Three planets of a first gear stage have to drive the sun of the next one. This part joins them. Zero is its face toward the planets, plus toward the next stage.

Three planet pins, with 7.025 mm press seats, stand on a 43.2 mm circle; their 21 mm thrust washers lie on the zero face. The next sun arrives with a hexagon 12.04 mm across flats, from 5 to 17.3 mm, and an M5 thread in its end for a screw with a head 2.75 mm high and a 15×1.2 washer. The input shaft ends at −0.5 mm. A ball bearing's inner ring, 15 mm bore, starts at 17 mm. A fixed recess 67 mm wide and 7.5 mm deep surrounds the part, then a 32 mm bore.

Torque is 36 N m peak and reverses; speed 500 rpm, in grease. 400 a year.

Reversing torque would hammer a loose joint, so the hexagon has to be a press fit. The bore is broached to 12 mm for the sun's 12.04 mm and grips it over 12 mm of length. 42CrMo4, bought quenched and tempered, takes that pressure without later heat treatment. The rest is turned, except the three pin seats, which are drilled and reamed.

A disc 58 mm across and 6 mm thick carries the pins. Each pin takes 36 / 0.0216 / 3 = 556 N. The disc is 1.5 mm clear of the recess floor.

The input shaft ends almost at the face, so nothing may stick out there. A recess 16 mm wide and 5 mm deep takes the washer and screw head, which end 1 mm below the face. The sun's end is flush with the recess floor, so the screw clamps the washer to the sun and can't be relied on to clamp the carrier as well. The press fit holds the carrier; the washer only stops it from creeping off.

The hub is 20 mm across and 17 mm long overall, so that its end touches only the bearing's inner ring.

The model, in FreeCAD:

```python
"""Carrier."""

import math
import FreeCAD as App
import Part
from FreeCAD import Vector


def circle_of(pitch_d, count, first=0):
    """Evenly spaced places on a pitch circle."""
    turns = [math.radians(first + 360 * k / count) for k in range(count)]
    return [(pitch_d / 2 * math.cos(t), pitch_d / 2 * math.sin(t)) for t in turns]


LEAD = 0.5  # lead-in chamfer of bores and spigots
EDGE = 0.3  # lead-in chamfer of small holes and pins, and broken edges
SUN_TEETH = 18
PLANET_TEETH = 36
PLANETS = 3
MODULE_1 = 0.8
ORBIT_1 = circle_of(MODULE_1 * (SUN_TEETH + PLANET_TEETH), PLANETS)
PIN_SEAT_D = 7
CARRIER_D = 58
CARRIER_T = 6
CARRIER_HUB_D = 20
CARRIER_L = 17
CARRIER_RECESS_D = 16
CARRIER_RECESS = 5
HEX_AF = 12
CARRIER = [(CARRIER_RECESS_D, 0, EDGE), (CARRIER_D, 0, LEAD), (CARRIER_D, CARRIER_T, LEAD), (CARRIER_HUB_D, CARRIER_T), (CARRIER_HUB_D, CARRIER_L, EDGE),
           (0, CARRIER_L), (0, CARRIER_RECESS), (CARRIER_RECESS_D, CARRIER_RECESS)]


def chamfered(corners):
    """A half section's corners in the XZ plane, with their chamfers cut."""
    points, out = [Vector(c[0] / 2, 0, c[1]) for c in corners], []
    for k, (corner, here) in enumerate(zip(corners, points)):
        edge = corner[2] if len(corner) > 2 else 0
        near = (points[k - 1], points[(k + 1) % len(points)])
        out += [here + (other - here).normalize() * edge for other in near] if edge else [here]
    return out


def half_section(corners):
    points = chamfered(corners)
    return Part.Face(Part.makePolygon(points + points[:1]))


def holes(spots, d, depth, lead):
    """Holes up into the face at z = 0, with a lead-in at the mouth."""
    tools = []
    for x, y in spots:
        tools.append(Part.makeCylinder(d / 2, depth, Vector(x, y, 0)))
        tools.append(Part.makeCone(d / 2 + lead, d / 2, lead, Vector(x, y, 0)))
    return tools


carrier = half_section(CARRIER).revolve(Vector(0, 0, 0), Vector(0, 0, 1), 360)

# hexagon bore with a corner on +x, and the lead-in at its top
corners = [Vector(x, y, 0) for x, y in circle_of(HEX_AF / math.cos(math.pi / 6), 6)]
hexagon = Part.Face(Part.makePolygon(corners + corners[:1]))
carrier = carrier.cut(hexagon.extrude(Vector(0, 0, CARRIER_L)))
carrier = carrier.cut(Part.makeCone(HEX_AF / 2 - LEAD, HEX_AF / 2 + LEAD, 2 * LEAD, Vector(0, 0, CARRIER_L - 2 * LEAD)))

for tool in holes(ORBIT_1, PIN_SEAT_D, CARRIER_T, 0.2):
    carrier = carrier.cut(tool)

result = carrier.removeSplitter()
Part.show(result)
```
